Each phase of an indoor 40.5 kV switchgear unit ends in an upright copper bar for the cable. One insulating post holds that bar off the earthed frame.

- Frame side: a flat steel beam with two M10 screws, 32 mm apart, one above the other. Bar side: the same pattern, in line.
- The screws go into knurled inserts, 17 mm in diameter and 38 mm long, which the post must hold.
- At least 300 mm of air to earth. The cable screw's end stands up to 23 mm behind the bar's seat.
- The bar's seat is at most 325 mm from the beam.
- At least 600 mm along the surface; 185 kV impulse.
- A short circuit of 80 kA peak pushes the bar sideways, square to the line of the screws, with 1.0 kN. The cable adds 5 kg.
- Dry indoor air, 1,500 posts a year.

Air sets the length: 300 mm plus the 23 mm by which the cable screw reaches back makes 323 mm.

The post is epoxy, cast by pressure gelation round its four inserts. Its core of 68 mm leaves 9.5 mm of resin outside them. If the post takes the whole short-circuit force, the core bends most where it meets the foot: 1,000 x 313 / 30,900 = 10 N/mm². The cable's 49 N hardly counts beside that.

The foot is 80 mm across. Its flat reaches 38 mm from the axis, and this is the lever with which the two screws resist tipping: 1,000 x 328 / 38 = 8.6 kN, or 4.3 kN each. The cap under the bar is 77 mm across.

Twenty-four sheds of 90 mm, 12 mm apart, add about 18 mm of surface each: 323 + 24 x 18 = 755 mm. They have 6° of draft, so that the mould opens, and round tips.

The part in FreeCAD (millimetres):

```python
"""Outgoing post. z = 0 is its face on the beam; z points to the bar, and y up."""

from math import radians, sin, tan
import FreeCAD as App
import Part
from FreeCAD import Vector

ZERO = Vector(0, 0, 0)
POST_INSERT = (17, 38, 4)
POST_LONG = 323
POST_SHED_D = 90
POST_SHED_PITCH = 12
POST_BOLTS = (-16, 16)
POST_CORE_D, POST_SHED_AT, POST_FOOT, POST_CAP = 68, 21, (80, 14), (77, 17)  # foot and cap: diameter and length


def outline(corners):
    """A polygon through (u, v) or (u, v, corner radius)."""
    points = [Vector(c[0], c[1], 0) for c in corners]
    ends, arcs = [], []
    for i, (p, c) in enumerate(zip(points, corners)):
        if len(c) > 2:
            radius = c[2]
            a = (points[i - 1] - p).normalize()
            b = (points[(i + 1) % len(points)] - p).normalize()
            half = a.getAngle(b) / 2
            start, end = p + a * (radius / tan(half)), p + b * (radius / tan(half))
            middle = p + (a + b).normalize() * (radius / sin(half) - radius)
            ends.append((start, end))
            arcs.append(Part.Arc(start, middle, end).toShape())
        else:
            ends.append((p, p))
            arcs.append(None)
    edges = []
    for i, arc in enumerate(arcs):
        if arc:
            edges.append(arc)
        edges.append(Part.LineSegment(ends[i][1], ends[(i + 1) % len(ends)][0]).toShape())
    return Part.Face(Part.Wire(edges))


def half_section(corners):
    """The outline (r, z) of a round piece, ready to revolve about z."""
    return outline(corners).rotated(ZERO, Vector(1, 0, 0), 90)


def shed(at, core, outside, tip, draft=6):
    """Corners of one round-tipped, drafted insulator shed."""
    apex = outside / 2 - tip + tip / sin(radians(draft))
    root = (apex - core / 2) * tan(radians(draft))
    return [(core / 2, at - root), (apex, at, tip), (core / 2, at + root)]


def post_inserts(length):
    up, down = App.Rotation(), App.Rotation(Vector(1, 0, 0), 180)
    return ([App.Placement(Vector(0, y, 0), up) for y in POST_BOLTS]
            + [App.Placement(Vector(0, y, length), down) for y in POST_BOLTS])


def knurled_end(diameter, length, radius):
    """Half section of what the resin grips: diamond knurled, and rounded to ease the field."""
    return half_section([(0, 0), (diameter / 2, 0), (diameter / 2, length, radius), (0, length)])


def insert_rooms(places, size):
    room = knurled_end(*size).revolve(ZERO, Vector(0, 0, 1), 360)
    return [room.transformed(place.toMatrix()) for place in places]


length = POST_LONG

(foot_d, foot), (cap_d, cap) = POST_FOOT, POST_CAP
sheds = [c for at in range(POST_SHED_AT, length - POST_SHED_AT, POST_SHED_PITCH) for c in shed(at, POST_CORE_D, POST_SHED_D, 2.6)]
post = half_section([(0, 0), (foot_d / 2, 0, 2), (foot_d / 2, foot, 2), (POST_CORE_D / 2, foot + 1), *sheds, (POST_CORE_D / 2, length - cap - 1),
                     (cap_d / 2, length - cap, 1.5), (cap_d / 2, length, 3), (0, length)]).revolve(ZERO, Vector(0, 0, 1), 360)
for room in insert_rooms(post_inserts(length), POST_INSERT):
    post = post.cut(room)

result = post
Part.show(result)
```
